The body of a three-jaw pneumatic gripper (400 a year; sizes in mm, heights from the mounting face) bolts on at a 146 circle with three M8 screws from above or M10 from below and two 8 dowels, and takes 8 bar through two G1/8 side ports. Inside work a 125 piston that stops at 65, its 25 rod, springs of 108 and 82 outside diameter seated at 87 and 80, and a wedge reaching 38 out from 84 up; below, a cover with a 126.5 spigot seats at 9 on six M6 screws at 70.5 radius, 17.5° beside each jaw. Three jaws at 120° slide at height 96 on feet 40 × 18 with 20 necks and load their guides with 520 N m; a 2.5 lid sits at 125, an 8 mm switch stands 74 out under each jaw, and 4 mm magnetic switches watch the piston.

Cylinder, rod bore and jaw slots must stay true to one another, so they are cut in one block of 7075-T6: turned and bored from bar, then milled. Hard anodising gives the steel jaws a surface to slide on; bore and rod guide are honed after it.

The jaws' moment pulls on the slot roofs, which are 13 mm thick below the body's top face. Between the three arms the block is hollowed down to 103 mm, where the M8 heads sink into counterbores. Each mounting hole is 8.5 mm: it passes an M8 screw and is the tap drill for M10. It leaves 6.25 mm of wall to the 125 mm bore.

The cylinder's ceiling is stepped, so that each spring has its own seat and pilot. Past the lower port the bore widens to 126.5 mm, which carries the piston's seal clear of the port's edge during assembly. Channels 12 mm wide lead the jaw switches' cables down to the base.

The part in FreeCAD (millimetres):

```python
"""Housing."""

import math
import FreeCAD as App
import Part
from FreeCAD import Vector

PITCH = {3: 0.5, 4: 0.7, 5: 0.8, 6: 1, 8: 1.25, 10: 1.5}
TAP_DRILL = {3: 2.5, 4: 3.3, 5: 4.2, 6: 5, 8: 6.8, 10: 8.5}
DRILL_POINT = 140
CHAMFER = 0.5
JAW_ANGLES = (270, 30, 150)
GROOVE_SIDE, BACK_SIDE, PORT_SIDE = SIDE_ANGLES = (330, 90, 210)
BORE_D = 125
ROD_D = 25
BODY_D, BODY_H = 179, 127
END_FLAT, SIDE_FLAT = 86, 81
ARM_W, SCALLOP_Z, SCALLOP_R = 76, 103, 30
ARM_EDGE_R, ARM_ROOT_R = 5, 6
NECK_W, FOOT_W, FOOT_H, GUIDE_Z = 20, 40, 18, 96
SHOULDER_CHAMFER = 0.7
SHOULDER_ROOT_R = 1.2
POCKET_Z, POCKET_REACH, POCKET_END_R, POCKET_D = 83, 39, 5.5, 36  # room for the wedge
CROSSING_D = 50  # takes off the thin noses where the three slots meet
MOUNT_PCD, MOUNT_CB_D, MOUNT_CB_DEPTH = 146, 14, 8
MOUNT_THREAD, MOUNT_THREAD_DEPTH = 10, 15
MOUNT_D = TAP_DRILL[MOUNT_THREAD]
DOWEL_D, DOWEL_DEPTH, DOWEL_DRILL, DOWEL_ANGLES = 8, 10, 7.8, (PORT_SIDE - 90, PORT_SIDE + 90)
CEILING_D, OUTER_SEAT_Z, INNER_SEAT_Z, PILOT_Z = 120, 87, 80, 75  # a stepped ceiling, with a seat and a pilot for each spring
BOSS_D, BOSS_Z = 44, 65  # guides the rod and stops the piston
ROD_GROOVE_D = 30
ROD_GROOVE_W = 4
ROD_GROOVE_Z = 77
SPIGOT_D, SPIGOT_Z = 126.5, 18.5  # wider up past port B, so that the piston seal goes in clear of its edge
BORE_LEAD = (SPIGOT_D - BORE_D) / 2 / math.tan(math.radians(30))  # lead-in for each of the two seals
LEAD_D = 2 * SPIGOT_D - BORE_D
PORT_D = 9.728
PORT_DRILL = 8.8
PORT_SPACING, PORT_A_Z, PORT_B_Z = 44, 67, 14
PORT_THREAD_DEPTH, PORT_DEPTH = 7.5, 16
PASSAGE_D, PASSAGE_DEPTH, PASSAGE_RISE = 4.5, 28, 2.1  # the passages lie clear of the base cover's seal
FEED_X, FEED_THREAD, FEED_THREAD_DEPTH = 69, 8, 10.2  # hoseless feed from below
PURGE_Y, PURGE_Z, PURGE_THREAD = -27, 92, 6
PURGE_THREAD_DEPTH = 8
PURGE_DEPTH = 57
RECESS_W, RECESS_X, RECESS_TOP, RECESS_R = 26, 74.5, 91, 4.5
SWITCH_X = 74
CHANNEL_D = 12
CHANNEL_TOP = 78
NOTCH_W = 7
SWITCH_SEAT_D, SWITCH_STOP_Z = 8.1, GUIDE_Z - 0.5  # a lip stops the switch 0.7 under the steel cam that it senses in the jaw's sole
BLOCK_Z = 84.5
BLOCK_T = END_FLAT - RECESS_X
BLOCK_SCREW_SPACING, BLOCK_SCREW_RISE = 14, 0.5
BLOCK_THREAD_DEPTH = 7
SLOT_W, SLOT_SPACING, SLOT_TOP = 7, 24, 97.5
SLOT_DEPTH, C_D, C_NECK, C_X, C_TOP = 7, 4.2, 3, 71.5, 48
ENTRY_W, ENTRY_L = 4.6, 36  # a switch is laid in here and slid down, with the gripper mounted
ENTRY_X = C_X - ENTRY_W / 2
COVER_LONG, COVER_SHORT, COVER_R, COVER_PROUD = 31, 39, 5, 0.5
COVER_PCD = 60
COVER_T = 2.5
COVER_GAP = 0.3
COVER_THREAD_DEPTH = 9
COVER_Z = BODY_H + COVER_PROUD - COVER_T
JAW_PROUD = 1  # the fingers pass 0.5 over the top cover
JAW_H = BODY_H + JAW_PROUD - GUIDE_Z
BASE_FLANGE_D = 129
BASE_SEAT_Z = 9
BASE_GAP = 0.3
EAR_X, EAR_R, EAR_OFFSET, EAR_FILLET = 70.5, 8.5, 17.5, 6
EAR_ANGLES = [a + s * EAR_OFFSET for a in JAW_ANGLES for s in (-1, 1)]
BASE_THREAD_DEPTH = 13
SEAT_ROOT_R = 1
OUTER_SPRING = (10, 108, 2.25, 103)
INNER_SPRING = (7.5, 82, 2.65, 89.5)
SPRING_PLAY = 1  # a side, on each pilot; the two coils stand 3 apart
OUTER_PILOT_D, INNER_PILOT_D = (outer - 2 * (wire + SPRING_PLAY) for wire, outer, *_ in (OUTER_SPRING, INNER_SPRING))
PORTS = ((PORT_SPACING / 2, PORT_A_Z), (-PORT_SPACING / 2, PORT_B_Z))
UPRIGHT = App.Placement(Vector(0, 0, 0), App.Rotation(Vector(1, 0, 0), 90))  # from XY to XZ


def at(x, y, z=0):
    return App.Placement(Vector(x, y, z), App.Rotation())


def turned(angle):
    return App.Placement(Vector(0, 0, 0), App.Rotation(Vector(0, 0, 1), angle))


def polar(r, angle, across=0):
    a = math.radians(angle)
    return r * math.cos(a) - across * math.sin(a), r * math.sin(a) + across * math.cos(a)


def facing(angle, x, y=0, z=0):
    """A place on an upright face that looks toward angle: its z points outward, its y up."""
    return turned(angle) * App.Placement(Vector(x, y, z), App.Rotation(Vector(1, 1, 1), 120))


def below(x, y, z=0):
    """A place on a face that looks down."""
    return App.Placement(Vector(x, y, z), App.Rotation(Vector(1, 0, 0), 180))


def line(start, end):
    return Part.LineSegment(start, end).toShape()


def arc(start, end, centre=Vector(0, 0, 0)):
    """The shorter arc from start to end about centre."""
    middle = (start - centre) + (end - centre)
    middle.normalize()
    return Part.Arc(start, centre + middle * (start - centre).Length, end).toShape()


def profile(*corners):
    """A face in XY from its corners: (x, y), or (x, y, radius) for a rounded one."""
    points = [Vector(c[0], c[1], 0) for c in corners]
    ends = []
    for i, corner in enumerate(corners):
        point = points[i]
        if len(corner) == 2:
            ends.append((point, point, None))
            continue
        radius = corner[2]
        back = points[i - 1] - point
        back.normalize()
        ahead = points[(i + 1) % len(points)] - point
        ahead.normalize()
        half = back.getAngle(ahead) / 2
        middle = back + ahead
        middle.normalize()
        setback = radius / math.tan(half)
        ends.append((point + back * setback, point + ahead * setback, point + middle * (radius / math.sin(half))))
    edges = []
    for i, (start, end, centre) in enumerate(ends):
        edges.append(line(ends[i - 1][1], start))
        if centre is not None:
            edges.append(arc(start, end, centre))
    return Part.Face(Part.Wire(edges))


def upright_slot(length, width):
    """A face in XY with round ends, long in y."""
    r, h = width / 2, (length - width) / 2
    return Part.Face(Part.Wire([
        line(Vector(r, -h, 0), Vector(r, h, 0)),
        Part.Arc(Vector(r, h, 0), Vector(0, h + r, 0), Vector(-r, h, 0)).toShape(),
        line(Vector(-r, h, 0), Vector(-r, -h, 0)),
        Part.Arc(Vector(-r, -h, 0), Vector(0, -h - r, 0), Vector(r, -h, 0)).toShape(),
    ]))


def drill_depth(thread, depth):
    """Full depth of the tap drill under a blind thread."""
    return depth + 3 * PITCH[thread] if thread > 6 else depth + 2


def point_height(d, angle=DRILL_POINT):
    return d / 2 / math.tan(math.radians(angle / 2))


def hole(*steps, mouth=0, point=DRILL_POINT):
    """Cutter for a hole down from z = 0: steps of (diameter, depth), a chamfered mouth and the drill's point."""
    outline, top = [(0, 0), (steps[0][0] / 2 + mouth, 0)], mouth
    for d, depth in steps:
        outline += [(d / 2, -top), (d / 2, -depth)]
        top = depth
    outline.append((0, -top - (point_height(steps[-1][0], point) if point else 0)))
    return revolved(list(dict.fromkeys(outline)))


def tapped(thread, depth, point=DRILL_POINT):
    return hole((thread, depth), (TAP_DRILL[thread], drill_depth(thread, depth)), point=point)


def revolved(outline):
    """A solid of revolution about z from (radius, z) corners."""
    face = profile(*outline).transformed(UPRIGHT.toMatrix())
    return face.revolve(Vector(0, 0, 0), Vector(0, 0, 1), 360)


def cut(part, cutter, places):
    return part.cut([cutter.transformed(place.toMatrix()) for place in places])


def body_outline():
    """A circle with a flat at each jaw and at each side."""
    ends = []
    for jaw, side in zip(JAW_ANGLES, SIDE_ANGLES):
        for angle, flat in ((jaw, END_FLAT), (side, SIDE_FLAT)):
            half = math.sqrt((BODY_D / 2) ** 2 - flat ** 2)
            ends.append((Vector(*polar(flat, angle, -half), 0), Vector(*polar(flat, angle, half), 0)))
    edges = []
    for (start, end), (following, _) in zip(ends, ends[1:] + ends[:1]):
        edges += [line(start, end), arc(end, following)]
    return Part.Face(Part.Wire(edges))


def cover_outline(gap=0):
    long, short = COVER_LONG + gap, COVER_SHORT + gap
    half = (short - long / 2) / math.sin(math.radians(60))
    return profile(*[(*polar(long, a, s * half), COVER_R + gap) for a in JAW_ANGLES for s in (-1, 1)])


def base_outline(gap=0):
    """The base cover's flange with its six ears."""
    flange, ear, root = BASE_FLANGE_D / 2 + gap, EAR_R + gap, EAR_FILLET - gap
    across = ear + root
    along = math.sqrt((flange + root) ** 2 - across ** 2)
    foot_x, foot_y = (v * flange / (flange + root) for v in (along, across))
    edges = []
    for angle, following in zip(EAR_ANGLES, EAR_ANGLES[1:] + EAR_ANGLES[:1]):
        def spot(x, y):
            return Vector(*polar(x, angle, y), 0)

        edges += [
            arc(spot(foot_x, -foot_y), spot(along, -ear), spot(along, -across)),
            line(spot(along, -ear), spot(EAR_X, -ear)),
            Part.Arc(spot(EAR_X, -ear), spot(EAR_X + ear, 0), spot(EAR_X, ear)).toShape(),
            line(spot(EAR_X, ear), spot(along, ear)),
            arc(spot(along, ear), spot(foot_x, foot_y), spot(along, across)),
            arc(spot(foot_x, foot_y), Vector(*polar(foot_x, following, -foot_y), 0)),
        ]
    return Part.Face(Part.Wire(edges))


def scallop_cutter():
    """The hollow between two arms, about +x: the arm's rounded edge, wall and root, swept along it."""
    corner = ARM_W / 2 / math.sin(math.radians(60))
    centre = corner + SCALLOP_R / math.sin(math.radians(60))
    # x from the wall into the hollow, y up
    edge_top, edge_foot = Vector(-ARM_EDGE_R, BODY_H, 0), Vector(0, BODY_H - ARM_EDGE_R, 0)
    root_top, root_foot = Vector(0, SCALLOP_Z + ARM_ROOT_R, 0), Vector(ARM_ROOT_R, SCALLOP_Z, 0)
    floor_end, top_end = Vector(SCALLOP_R, SCALLOP_Z, 0), Vector(SCALLOP_R, BODY_H, 0)
    section = Part.Face(Part.Wire([
        arc(edge_top, edge_foot, Vector(-ARM_EDGE_R, BODY_H - ARM_EDGE_R, 0)),
        line(edge_foot, root_top),
        arc(root_top, root_foot, Vector(ARM_ROOT_R, SCALLOP_Z + ARM_ROOT_R, 0)),
        line(root_foot, floor_end),
        line(floor_end, top_end),
        line(top_end, edge_top),
    ]))
    ends = [section.transformed((at(centre, 0) * turned(a) * at(-SCALLOP_R, 0) * UPRIGHT).toMatrix()) for a in (-30, 30)]
    cutter = ends[0].revolve(Vector(centre, 0, 0), Vector(0, 0, 1), 60)
    arms = [end.extrude(Vector(*polar(BODY_D / 2, way), 0)) for end, way in zip(ends, (60, -60))]
    middle = Part.makeCylinder(SCALLOP_R - ARM_ROOT_R - 1, BODY_H - SCALLOP_Z, Vector(centre, 0, SCALLOP_Z))
    return cutter.multiFuse(arms + [middle]).removeSplitter()


housing = body_outline().extrude(Vector(0, 0, BODY_H))
housing = housing.makeChamfer(CHAMFER, [e for e in housing.Edges if abs(e.CenterOfMass.z - BODY_H / 2) > 1])
housing = cut(housing, scallop_cutter(), [turned(a) for a in SIDE_ANGLES])

# Cylinder, rod guide and seal groove
bore, spigot, rod, outer, inner = BORE_D / 2, SPIGOT_D / 2, ROD_D / 2, OUTER_PILOT_D / 2, INNER_PILOT_D / 2
room = revolved([
    (0, 0), (LEAD_D / 2, 0), (LEAD_D / 2, BASE_SEAT_Z), (spigot, BASE_SEAT_Z + BORE_LEAD),
    (spigot, SPIGOT_Z), (bore, SPIGOT_Z + BORE_LEAD), (bore, BOSS_Z),
    (CEILING_D / 2, BOSS_Z), (CEILING_D / 2, OUTER_SEAT_Z, SEAT_ROOT_R), (outer, OUTER_SEAT_Z, SEAT_ROOT_R),
    (outer, INNER_SEAT_Z), (inner, INNER_SEAT_Z, SEAT_ROOT_R),
    (inner, PILOT_Z), (BOSS_D / 2, PILOT_Z, SEAT_ROOT_R), (BOSS_D / 2, BOSS_Z), (rod + CHAMFER, BOSS_Z), (rod, BOSS_Z + CHAMFER),
    (rod, POCKET_Z - CHAMFER), (rod + CHAMFER, POCKET_Z), (0, POCKET_Z),
])
housing = housing.cut(room)
housing = housing.cut(Part.makeCylinder(ROD_GROOVE_D / 2, ROD_GROOVE_W, Vector(0, 0, ROD_GROOVE_Z - ROD_GROOVE_W / 2)))

# Seat of the base cover
housing = housing.cut(base_outline(BASE_GAP).extrude(Vector(0, 0, BASE_SEAT_Z)))
housing = cut(housing, tapped(6, BASE_THREAD_DEPTH), [below(*polar(EAR_X, a), BASE_SEAT_Z) for a in EAR_ANGLES])

# T-slots, wedge pocket and the seat of the top cover
slot = profile(
    (-FOOT_W / 2, 0), (FOOT_W / 2, 0), (FOOT_W / 2, FOOT_H, SHOULDER_ROOT_R),
    (NECK_W / 2 + SHOULDER_CHAMFER, FOOT_H), (NECK_W / 2, FOOT_H + SHOULDER_CHAMFER), (NECK_W / 2, JAW_H),
    (-NECK_W / 2, JAW_H), (-NECK_W / 2, FOOT_H + SHOULDER_CHAMFER), (-NECK_W / 2 - SHOULDER_CHAMFER, FOOT_H),
    (-FOOT_W / 2, FOOT_H, SHOULDER_ROOT_R),
)
for angle in JAW_ANGLES:
    housing = cut(housing, slot.extrude(Vector(0, 0, BODY_D / 2)), [facing(angle, 0, 0, GUIDE_Z)])
pocket = profile((0, -NECK_W / 2), (POCKET_REACH, -NECK_W / 2, POCKET_END_R), (POCKET_REACH, NECK_W / 2, POCKET_END_R), (0, NECK_W / 2))
housing = cut(housing, pocket.extrude(Vector(0, 0, BODY_H)), [turned(a) * at(0, 0, POCKET_Z) for a in JAW_ANGLES])
housing = housing.cut(Part.makeCylinder(POCKET_D / 2, BODY_H, Vector(0, 0, POCKET_Z)))
housing = cut(housing, Part.makeCylinder(CROSSING_D / 2, JAW_H), [turned(JAW_ANGLES[0]) * at(0, 0, GUIDE_Z)])
housing = cut(housing, cover_outline(COVER_GAP).extrude(Vector(0, 0, COVER_T)), [at(0, 0, COVER_Z)])
housing = cut(housing, tapped(4, COVER_THREAD_DEPTH), [at(*polar(COVER_PCD / 2, a), COVER_Z) for a in SIDE_ANGLES])

# Mounting holes and dowel holes
housing = cut(housing, hole((MOUNT_CB_D, MOUNT_CB_DEPTH), (MOUNT_D, SCALLOP_Z), point=0), [at(*polar(MOUNT_PCD / 2, a), SCALLOP_Z) for a in SIDE_ANGLES])
housing = cut(housing, hole((MOUNT_THREAD, MOUNT_THREAD_DEPTH), point=0), [below(*polar(MOUNT_PCD / 2, a)) for a in SIDE_ANGLES])
housing = cut(housing, hole((DOWEL_D, DOWEL_DEPTH), (DOWEL_DRILL, DOWEL_DEPTH + 1), mouth=CHAMFER), [below(*polar(MOUNT_PCD / 2, a)) for a in DOWEL_ANGLES])

# Under each jaw: recess, cable channel and seat for an inductive switch
recess = profile((-RECESS_W / 2, 0), (RECESS_W / 2, 0), (RECESS_W / 2, RECESS_TOP, RECESS_R), (-RECESS_W / 2, RECESS_TOP, RECESS_R))
housing = cut(housing, recess.extrude(Vector(0, 0, BLOCK_T)), [facing(a, RECESS_X) for a in JAW_ANGLES])
notch = Part.makeBox(NOTCH_W, GUIDE_Z - RECESS_TOP, END_FLAT - SWITCH_X, Vector(-NOTCH_W / 2, 0, 0))
housing = cut(housing, notch, [facing(a, SWITCH_X, 0, RECESS_TOP) for a in JAW_ANGLES])
for cutter in (hole((CHANNEL_D, CHANNEL_TOP)), hole((SWITCH_SEAT_D, SWITCH_STOP_Z), (NOTCH_W, GUIDE_Z), point=0)):
    housing = cut(housing, cutter, [turned(a) * below(SWITCH_X, 0) for a in JAW_ANGLES])
housing = cut(housing, tapped(3, BLOCK_THREAD_DEPTH), [facing(a, RECESS_X, s * BLOCK_SCREW_SPACING / 2, BLOCK_Z + BLOCK_SCREW_RISE) for a in JAW_ANGLES for s in (-1, 1)])

# Slots and C-grooves for magnetic switches
for y in (-SLOT_SPACING / 2, SLOT_SPACING / 2):
    for width, top, floor in ((SLOT_W, SLOT_TOP, SIDE_FLAT - SLOT_DEPTH), (C_NECK, C_TOP, C_X)):
        groove = upright_slot(2 * top, width).extrude(Vector(0, 0, SIDE_FLAT - floor))
        housing = cut(housing, groove, [facing(GROOVE_SIDE, floor, y)])
    housing = cut(housing, hole((C_D, C_TOP)), [below(*polar(C_X, GROOVE_SIDE, y))])
    entry = upright_slot(ENTRY_L, ENTRY_W).extrude(Vector(0, 0, SIDE_FLAT - ENTRY_X))
    housing = cut(housing, entry, [facing(GROOVE_SIDE, ENTRY_X, y, C_TOP + (ENTRY_L - ENTRY_W) / 2)])

# Ports, their passages and their second mouths below; the purge port
for y, z in PORTS:
    housing = cut(housing, hole((PORT_D, PORT_THREAD_DEPTH), (PORT_DRILL, PORT_DEPTH), point=0), [facing(PORT_SIDE, SIDE_FLAT, y, z)])
    housing = cut(housing, hole((PASSAGE_D, PASSAGE_DEPTH), point=0), [facing(PORT_SIDE, SIDE_FLAT, y, z + PASSAGE_RISE)])
    housing = cut(housing, hole((FEED_THREAD, FEED_THREAD_DEPTH), (TAP_DRILL[FEED_THREAD], z)), [below(*polar(FEED_X, PORT_SIDE, y))])
housing = cut(housing, hole((PURGE_THREAD, PURGE_THREAD_DEPTH), (TAP_DRILL[PURGE_THREAD], PURGE_DEPTH)), [facing(PORT_SIDE, SIDE_FLAT, PURGE_Y, PURGE_Z)])

result = housing.removeSplitter()
Part.show(result)
```
